- Drives a toy robot's leg shaft through a sprung clutch, and idles when the clutch is lifted.
- Datum: the gearbox's seam, x = 0, along the shaft.
- Driving pinion: 9 teeth, module 0.7, 20° flanks, profile shifted out by 0.35 module, 12.25 away, from x = -5.4 to -0.7. Ratio 2.89. Beside it, from x = -0.7 to 2, a wheel comes within 3.67 of the shaft's axis.
- Clutch dog, of nylon: its 12 face teeth rise 0.6 from x = -5.54, between radii 4.7 and 6.1, with flanks at 44° from the axis at the rim. Its sleeve reaches to x = 5.5 and tapers from 5.0 to 4.8 across.
- The shaft beyond the sleeve is a hexagon, 3 across flats.
- The dog pushes with 4.5 N. That thrust must end on a 6 mm clip whose face lies at x = 7.3.
- Slips at 60 mN m, turns at 57 rpm, greased.
- Make 100,000 a year.

This gear must turn freely on the dog's sleeve and carry the spring's thrust to the clip. Acetal does both against nylon, and moulding forms the gear and the clutch teeth together.

The ratio gives 26 teeth. They are 3 mm wide, from x = -4.9 to -1.9, within the pinion's length. At the slipping torque they carry 60 / 9.1 = 6.6 N. Twelve clutch teeth, 0.6 high, stand on the face toward the dog.

A long hub runs to x = 7.3 and bears on the clip. It is 7 across, because the neighbouring wheel leaves a radius of only 3.67 and the hub passes it by less than 0.2.

The bore starts at 5.2 and tapers with the sleeve, so the running clearance stays near 0.2 over its whole length and the gear does not tilt. At x = 5.7 it steps down to 3.7, which clears the hexagon's corners and gives the clip a broad face.

The part in build123d (millimetres):

```python
"""Leg gear. The shaft's x is drawn along Z, with the gearbox's seam at Z = 0."""

import math
from collections import namedtuple
from build123d import *

CORE_DRAFT = 0.6
RUN = 0.2


def polar(length, angle, origin=(0, 0)):
    return (origin[0] + length * math.cos(math.radians(angle)), origin[1] + length * math.sin(math.radians(angle)))


def lean(angle):
    return math.tan(math.radians(angle))


OUT_MODULE = 0.7
SHIFT = 0.35
PINION_TEETH = 9
LEG_TEETH = 26
OUT_FACE = 3
Clutch = namedtuple("Clutch", "teeth high flank wire coils free")  # greased face teeth, their flanks in degrees from the axis at the rim, and the spring
LEG_CLUTCH = Clutch(12, 0.6, 44, 0.6, 4, 13.4)  # 4.5 N: it clicks at 60 mN m, a quarter of what stalls the motor
TEETH_R = (4.7, 6.1)  # the inner and outer ends of the face teeth
LEG_GEAR_X = -4.9
LEG_CLIP_X = 7.3
SLEEVE_D, SLEEVE_X = 5, (-11.3, 5.5)  # the leg dog's long guide, on which the leg gear runs


def outline(points, h=0, by=0):
    """A closed wire at height h through corners (u, v) or (u, v, radius), with its sides moved inward by `by`."""
    corners = [Vector(p[0], p[1], h) for p in points]
    turn = math.copysign(1, sum(a.cross(b).Z for a, b in zip(corners, corners[1:] + corners[:1])))
    ends, edges = [], []
    for k, corner in enumerate(corners):
        a, b = (corner - corners[k - 1]).normalized(), (corners[(k + 1) % len(corners)] - corner).normalized()
        corner += Vector(-a.Y - b.Y, a.X + b.X) * (turn * by / (1 + a.dot(b)))
        if len(points[k]) < 3 or not points[k][2]:
            ends.append([corner])
            continue
        r, half = max(points[k][2] - by * math.copysign(1, turn * a.cross(b).Z), 0.15), math.acos(a.dot(b)) / 2
        reach = r * math.tan(half)
        ends.append([corner - a * reach, corner + (b - a).normalized() * (r / math.cos(half) - r), corner + b * reach])
    for this, following in zip(ends, ends[1:] + ends[:1]):
        if len(this) == 3:
            edges.append(Edge.make_three_point_arc(*this))
        edges.append(Edge.make_line(this[-1], following[0]))
    return Wire(edges)


def peg(at, d, start, end, draft=CORE_DRAFT):
    """A round pin or boss, d across at height `start`, that narrows toward `end`; a negative draft widens it."""
    other = d - 2 * abs(end - start) * lean(draft)
    base = Plane((*at, start), x_dir=(0.6, 0.8, 0), z_dir=(0, 0, end - start))
    return Solid.make_cone(d / 2, other / 2, abs(end - start), base) if draft else Solid.make_cylinder(d / 2, abs(end - start), base)


def teeth(count, module):
    """An involute wheel with 20 degree flanks. Pinions are shifted out and wheels in; the wheels have the backlash."""
    shift, thinner = (SHIFT, 0) if count <= PINION_TEETH else (-SHIFT, 0.18 * module)
    pitch = module * count / 2
    base, tip, root = pitch * math.cos(math.radians(20)), pitch + module * (1 + shift), pitch - module * (1.25 - shift)
    involute = lambda r: math.tan(a := math.acos(base / max(r, base))) - a
    half = lambda r: math.degrees((math.pi / 2 + 2 * shift * lean(20)) / count - thinner / (2 * pitch) + involute(pitch) - involute(r))
    start, edges = max(base, root), []
    for k in range(count):
        spot = lambda r, s, k=k: polar(r, 360 * k / count + s * half(r))
        for s in (-1, 1):
            edges.append(Edge.make_three_point_arc(spot(start, s), spot((2 * start + tip) / 3, s), spot(tip, s)))
            if root < start:
                edges.append(Edge.make_line(spot(root, s), spot(start, s)))
        edges += [Edge.make_line(spot(tip, -1), spot(tip, 1)), Edge.make_line(spot(root, 1), spot(root, -1, k + 1))]
    face = Face(Wire(edges))
    return face if face.normal_at().Z > 0 else -face


def spur(count, module, low, high):
    return Solid.extrude(teeth(count, module).moved(Pos(0, 0, low)), (0, 0, high - low))


def clutch_teeth(clutch, h, way=1):
    """A ring of face teeth with radial flanks that stands on the height h; one that points down lies half a pitch on, so that the two mesh."""
    inner, outer = TEETH_R
    half, flank = lean(90 / clutch.teeth), clutch.high / 2 * lean(clutch.flank) / outer
    section = lambda z, more: outline([(r, s * (r * (half + more) - 0.015)) for r, s in ((inner, -1), (outer, -1), (outer, 1), (inner, 1))], z)
    tooth = Solid.make_loft([section(h, flank), section(h + way * clutch.high, -flank)], ruled=True)
    return [tooth.rotate(Axis.Z, 360 * (k + (way < 0) / 2) / clutch.teeth) for k in range(clutch.teeth)]


low, high, step = LEG_GEAR_X, LEG_GEAR_X + OUT_FACE, SLEEVE_X[1] + RUN
with BuildPart() as gear:
    add([spur(LEG_TEETH, OUT_MODULE, low, high), peg((0, 0), 7, high, LEG_CLIP_X, 0.5)])
    add(clutch_teeth(LEG_CLUTCH, low, -1))
    add([peg((0, 0), SLEEVE_D + RUN, low, step, 0.5), peg((0, 0), 3.7, step, LEG_CLIP_X, 0)], mode=Mode.SUBTRACT)

result = gear.part
```
